Where the three front arms of a spraying drone leave its body, each passes through a thin plastic cover as a round 40 mm tube. The cover's opening is an arch 56 mm wide, centred on the tube and open at the bottom, in a 2.2 mm wall that stands square to the tube in plan and leans 3 degrees. Fill the gap, so that mist and wash water are kept back and the wall can't chafe the tube, while the cover still lifts straight off for service. The three rear tubes have no cover but carry the same piece, which makes six for each aircraft and 3,600 a year. Each tube comes out from between two deck plates, 50 mm apart and centred on it, and the cover's wall lies from 1 to 6 mm outside their edges. On the four side arms a hinge socket begins 13 mm outside those edges.

The gap is 8 mm over the top and sides, and nothing here carries load, so a soft plain ring is enough. I saw it from extruded EPDM tube, which stands sun and water and needs no mould.

The bore is 40 mm, to be glued on the tube. The outside is 54 mm, which leaves 1 mm to the arch, so the cover lifts off without dragging. That makes it a splash guard, not a watertight seal.

The length is 10 mm. Over the ring's height the leaning wall shifts by 54 x tan 3 = 2.8 mm, and with its own 2.2 mm it takes up 5 mm. More length allows for where the ring is glued, but the side arms have only 13 mm between the plates' edges and the hinge socket. A 15 mm ring would run 2 mm in between the plates there, and its 54 mm outside is 4 mm too big for their 50 mm gap. At 10 mm, and glued 1 mm outside the plates' edges, the ring covers the wall's 5 mm and stays 2 mm off the socket. With no lip or groove, it can go on either way round.

The model, in OpenSCAD:

```openscad
// Root grommet.

$fn = 96;

eps = 0.01;

TUBE_D = 40;
GROMMET_D = 54;
GROMMET_LENGTH = 10;   // the length fits between the plates' edges and the hinge socket

module grommet(outside, bore, length) {
    difference() {
        cylinder(d = outside, h = length);
        translate([0, 0, -eps])
            cylinder(d = bore, h = length + 2 * eps);
    }
}

grommet(outside = GROMMET_D, bore = TUBE_D, length = GROMMET_LENGTH);
```
